- Floor and foot of a small glazed display cabinet; 5,000 a year, dry rooms.
- Datum: middle of the door's face, x sideways, y toward the wall (mm).
- Door: 200 wide, 12 thick, face at y = 0. It swings 1.5 above the floor.
- Two side frames, 12 thick, stand on the floor. Their outer faces run from (±100, 13.5) to (±154.3, 100.4), the wall side of the case.
- Screw pilots in the frames' lower rails: (±111.6, 43.4) and (±128.6, 70.5).
- Back panel with felt: 290 wide, 4 thick together, rear face at y = 100.4, lower edge 7.5 below the floor.
- Four 12 mm rubber feet underneath, centred at (±88, -6) and (±148, 88). The front pair keeps the cabinet from tipping.
- Load: 8 kg in all, 2 kg of it on this floor.
- The front and side edges are seen and handled.

The feet and the canted frames set the outline: a trapezoid 207 mm wide in front, 349 mm at the wall and 113 mm deep. The front edge lies 13 mm ahead of the door, so a 12 mm foot centred 6 mm ahead of it is fully backed.

I saw and rout it from 12 mm maple. The front and side edges get an 8 mm round below a 0.6 mm step, and the front corners a 9 mm radius. The flat top still reaches 5 mm in front of the door, so the 1.5 mm gap looks even.

A rebate 4 mm wide and 8 mm deep takes the panel with 0.5 mm to spare below it and leaves 4 mm of wood. It runs out at the ends in the cutter's 4 mm radius. Four 3.2 mm holes, countersunk from below, meet the rail pilots, so no screw shows.

The model, in CadQuery:

```python
"""Base."""

import cadquery as cq
from math import cos, radians, sin, tan

CANT = 32
SIN, COS, TAN = sin(radians(CANT)), cos(radians(CANT)), tan(radians(CANT))
SIDE_W = 110
BASE_T, BASE_FRONT, BASE_SIDE, BASE_R, BASE_STEP, BASE_CORNER = 12, 13, 10, 8, 0.6, 9
FRAME_T = 12
DOOR_W, SHUT_GAP = 200, 1.5
BEVEL = FRAME_T * TAN
SIDE_Y = FRAME_T + SHUT_GAP
BACK_Y = SIDE_Y + (SIDE_W - BEVEL) * COS
REAR_X = DOOR_W / 2 + (SIDE_W - BEVEL) * SIN
BACK_W = 290
BACK_T = 3
FELT_T = 1
BACK_ROOM = 0.5
BACK_LOW = 8
BACK_REBATE = BACK_T + FELT_T
REBATE_R = 4
CLEAR = 3.2
SINK = 6
RAIL_SCREW_X = 16

# Screws rise into the middle of the bottom rails of the two canted sides
BASE_SCREWS = [
    (
        side * (REAR_X - (SIDE_W / 2 - x) * SIN - FRAME_T / 2 * COS),
        BACK_Y - (SIDE_W / 2 - x) * COS + FRAME_T / 2 * SIN,
    )
    for side in (1, -1)
    for x in (-RAIL_SCREW_X, RAIL_SCREW_X)
]


def plan(front, back, out):
    """Corners of a board from y = front to y = back, whose ends stand out from the line of the door's corners."""
    (x0, y0), (x1, y1) = [(DOOR_W / 2 + y * TAN + out / COS, y) for y in (front, back)]
    return [(-x1, y1), (-x0, y0), (x0, y0), (x1, y1)]


BASE_PLAN = plan(-BASE_FRONT, BACK_Y, BASE_SIDE)

# Board with rounded front corners, rounded over at the front and ends below a small step
body = (
    cq.Workplane("XY")
    .polyline(BASE_PLAN)
    .close()
    .extrude(BASE_T - BASE_STEP)
    .edges("|Z")
    .edges("<Y")
    .fillet(BASE_CORNER)
    .faces(">Z")
    .edges("not >Y")
    .fillet(BASE_R)
    .faces(">Z")
    .wires()
    .toPending()
    .extrude(BASE_STEP)
)

# Rebate for the back
back_rebate = (
    cq.Workplane("XY", origin=(0, BACK_Y - BACK_REBATE + REBATE_R, BASE_T))
    .slot2D(BACK_W + 2 * BACK_ROOM + 2 * REBATE_R, 2 * REBATE_R)
    .extrude(-BACK_LOW)
)
body = body.cut(back_rebate)

# Screw holes, countersunk from below; the YX plane faces down and takes (y, x)
result = (
    body.copyWorkplane(cq.Workplane("YX"))
    .pushPoints([(y, x) for x, y in BASE_SCREWS])
    .cskHole(CLEAR, SINK, 90)
)
```
